A small upright spindle turns wafers at 60 rpm, hung under a deck. This part holds its bearings. Datum: the axis, with z 0 at the lower bearing's underside.

Requirements:
- Two 6001 bearings (12 x 28 x 8) at z 0 and z 34; their inner rings turn with the shaft.
- The upper outer ring is clamped by a cap, 41.8 across and 3 thick, with three M3 screws at radius 17.5, at 0, 120 and 240 degrees.
- A wave washer, 27.6 x 23 and 1.4 high when fitted, presses the lower outer ring down with 40 N.
- Deck underside at z 44: a 46 mm recess 6 deep, and four M4 screws from above at radius 27.5, at 45, 135, 225 and 315 degrees.
- An M4 earthing brush enters from the side at 180 degrees, z 21, and runs on a 16 mm spacer.
- A motor leaves room out to radius 40.
- Load: 100 N down, 24 mm off axis.
- Clean-room air; 300 a year.

Round seats on one axis make this a turned part, in 6061, anodised. The two bearing bores are cut from opposite ends, so the second chucking is held in jaws bored to the body.

A web with a 23 mm bore stands between the bores. The upper bearing sits on its top face, so the 100 N goes straight into the web. The eccentric push makes 2.4 N m, or 71 N across each bearing at 34 mm spacing. The upper ring stands 0.1 mm proud of the cap's seat, so the cap clamps the ring and not the housing. The lower bore runs 1.4 mm past its bearing, which gives the washer its room.

The body is 36 mm across, 4 mm of wall round the lower bearing. It widens to 44 near the top, because the tap drills for the cap's M3 threads end 1.1 mm below the flange: they would break out of a 36 mm body, and here have 3.25 mm of metal outside them. A 66 mm flange, 8 thick, takes the M4 threads, and a 45.95 mm pilot centres it in the deck.

The model, in FreeCAD:

```python
"""Spindle housing. The cap clamps the upper bearing, which locates the shaft both ways. The lower one slides in its bore, where a wave washer presses it down: 40 N of preload."""

import math
import FreeCAD as App
import Part
from FreeCAD import Vector

PITCH = {2: 0.4, 3: 0.5, 4: 0.7, 5: 0.8, 6: 1}
CORE = {2: 1.6, 3: 2.5, 4: 3.3, 5: 4.2, 6: 5}  # tap drills
LEAD_IN = 0.5


def polar(radius, angle, about=(0, 0)):
    return about[0] + radius * math.cos(math.radians(angle)), about[1] + radius * math.sin(math.radians(angle))


LEFT = Vector(-1, 0, 0)
UP = Vector(0, 0, 1)
BEARING_D = 28
BEARING_W = 8
BEARING_SPAN = 34
WAVE_H = 1.4
CAP_GAP = 0.1
HOUSING_D, HOUSING_NECK_D, HOUSING_NECK_Z, WEB_BORE, SKIRT_H = 36, 44, 30, 23, 2.5
HOUSING_FLANGE_D, HOUSING_FLANGE_T, HOUSING_H = 66, 8, 44
PILOT_D = 46
PILOT_H = 4
PILOT_PLAY = 0.05
CAP_SEAT_D = 42
CAP_TAP = 6
CAP_SCREWS = [polar(17.5, 120 * k) for k in range(3)]
HOUSING_SCREWS = [polar(27.5, 45 + 90 * k) for k in range(4)]
BRUSH_AT = Vector(-HOUSING_D / 2, 0, (BEARING_SPAN + BEARING_W) / 2)
BRUSH_THREAD_L = 9


def turned(*points):
    """Revolves (diameter, z) points about Z."""
    profile = [Vector(d / 2, 0, z) for d, z in points]
    face = Part.Face(Part.makePolygon(profile + profile[:1]))
    return face.revolve(Vector(0, 0, 0), UP, 360)


def on_top(points, z):
    return [Vector(x, y, z) for x, y in points]


def drill(shape, places, d, depth, facing=UP):
    """Drills into the side that faces the given way."""
    return shape.cut([Part.makeCylinder(d / 2, depth, place, facing * -1) for place in places])


def tap(shape, places, size, depth):
    """A blind thread, and its tap drill two pitches deeper."""
    shape = drill(shape, places, size, depth)
    return drill(shape, places, CORE[size], depth + 2 * PITCH[size])


HOUSING_OUTSIDE = [(HOUSING_D - 1, -SKIRT_H), (HOUSING_D, LEAD_IN - SKIRT_H), (HOUSING_D, HOUSING_NECK_Z - 4), (HOUSING_NECK_D, HOUSING_NECK_Z), (HOUSING_NECK_D, HOUSING_H - HOUSING_FLANGE_T), (HOUSING_FLANGE_D - 1, HOUSING_H - HOUSING_FLANGE_T), (HOUSING_FLANGE_D, HOUSING_H - HOUSING_FLANGE_T + LEAD_IN),
                   (HOUSING_FLANGE_D, HOUSING_H - LEAD_IN), (HOUSING_FLANGE_D - 1, HOUSING_H), (PILOT_D - PILOT_PLAY, HOUSING_H), (PILOT_D - PILOT_PLAY, HOUSING_H + PILOT_H - LEAD_IN), (PILOT_D - PILOT_PLAY - 1, HOUSING_H + PILOT_H)]
CAP_Z = BEARING_SPAN + BEARING_W
CAP_SEAT_Z = CAP_Z - CAP_GAP
UPPER_BORE = [(CAP_SEAT_D + 2 * LEAD_IN, HOUSING_H + PILOT_H), (CAP_SEAT_D, HOUSING_H + PILOT_H - LEAD_IN), (CAP_SEAT_D, CAP_SEAT_Z), (BEARING_D + 1, CAP_SEAT_Z), (BEARING_D, CAP_SEAT_Z - LEAD_IN), (BEARING_D, BEARING_SPAN), (WEB_BORE, BEARING_SPAN)]
LOWER_BORE = [(BEARING_D + 1, -SKIRT_H), (BEARING_D, LEAD_IN - SKIRT_H), (BEARING_D, BEARING_W + WAVE_H), (WEB_BORE, BEARING_W + WAVE_H)]

housing = turned(*HOUSING_OUTSIDE, *UPPER_BORE, *LOWER_BORE[::-1])
housing = drill(housing, on_top(HOUSING_SCREWS, HOUSING_H), 4, HOUSING_FLANGE_T)
housing = tap(housing, on_top(CAP_SCREWS, CAP_SEAT_Z), 3, CAP_TAP)
housing = drill(housing, [BRUSH_AT], 4, BRUSH_THREAD_L, LEFT)

result = housing
Part.show(result)
```
